- Two pump shafts meet end to end, 1 mm apart. This part carries the torque from one to the other.
- Datum: midway between the shaft ends, on their axis.
- Each shaft has a JIS D2001 spline 35 x 26 x 1.25, from 0.5 to 22 mm out. Beyond it a 31.8 mm neck runs to 32 mm, then widens to a 35 mm journal at 35 mm.
- Around it: a fixed bore of 46 mm. Bearing rings begin 36 mm out on both sides.
- Torque: 617 N m at most, always in the same direction, at 1,950 rpm.
- It lies in oil and cannot be reached once the pump is closed. It must stay in place along the shafts by itself.
- It goes in first, and the shafts are pushed into it unseen.
- One per pump, 1,200 a year.

With 617 N m to pass and a 46 mm bore around it, the coupling is a plain splined sleeve 45 mm across. It is turned from 31CrMoV9, broached right through in one pass and nitrided, because the splines rub a little as the shafts bend.

Under the outside diameter 4.8 mm of wall is left over the spline grooves, where the torque makes about 56 MPa of shear. On the teeth, 36.7 kN over roughly 575 mm² is 64 MPa if all 26 share the load.

The splines need only the middle 44 mm, but the sleeve is 66 mm long. Its ends then stand close to the cones where the shafts widen, and it can drift only about 0.7 mm either way. A 44 mm sleeve could slide half off one shaft.

The 0.5 mm gap to the bore keeps it nearly central before the shafts arrive, and chamfers at both mouths lead the splines in.

CAD program (CadQuery, mm):

```python
"""Coupling. Its axis is Z and one end face lies at z = 0; the brief's datum, midway between the shafts, is at z = 33."""

import cadquery as cq
from math import acos, cos, degrees, pi, radians, sin, tan

BACKLASH = 0.1
COUPLING_SPLINE = (1.25, 26, 0.5, 22)
FLANK, SHIFT = radians(20), 0.8
COUPLING_R = 22.5
COUPLING_L = 66


def polar(r, angle):
    return r * cos(radians(angle)), r * sin(radians(angle))


def pitch_r(spline):
    return spline[0] * spline[1] / 2


def tip_r(spline):
    return pitch_r(spline) + 0.9 * spline[0]


def hub_mouth(spline, z, way=1):
    """The chamfer that leads a shaft into a splined hub, from inside to the face at z."""
    return [(pitch_r(spline) - 0.3, z - 1.3 * way), (pitch_r(spline) + 1, z)]


def teeth(spline):
    """The section of the hole that slides on an involute spline."""
    m, count = spline[:2]
    base = pitch_r(spline) * cos(FLANK)
    thickness = pi / 2 + 2 * SHIFT * tan(FLANK) + BACKLASH / m
    low, high = pitch_r(spline), tip_r(spline) + m / 4
    mid, step = (low + high) / 2, 360 / count

    def half(r):
        roll = acos(min(base / r, 1))
        return degrees(thickness / count + tan(FLANK) - FLANK - tan(roll) + roll)

    section = cq.Workplane("XY").moveTo(*polar(low, step / 2 - half(low)))
    for a in ((k + 0.5) * step for k in range(count)):
        section = (
            section
            .threePointArc(polar(mid, a - half(mid)), polar(high, a - half(high)))
            .threePointArc(polar(high, a), polar(high, a + half(high)))
            .threePointArc(polar(mid, a + half(mid)), polar(low, a + half(low)))
            .threePointArc(polar(low, a + step / 2), polar(low, a + step - half(low)))
        )
    return section.close()


coupling = (
    cq.Workplane("XZ")
    .polyline([
        *hub_mouth(COUPLING_SPLINE, COUPLING_L),
        (COUPLING_R, COUPLING_L),
        (COUPLING_R, 0),
        *hub_mouth(COUPLING_SPLINE, 0, -1)[::-1],
    ])
    .close()
    .revolve(360, (0, 0, 0), (0, 1, 0))
    .edges("%CIRCLE")
    .edges(cq.selectors.RadiusNthSelector(-1))
    .chamfer(1)
    .cut(teeth(COUPLING_SPLINE).extrude(COUPLING_L))
)

result = coupling
```
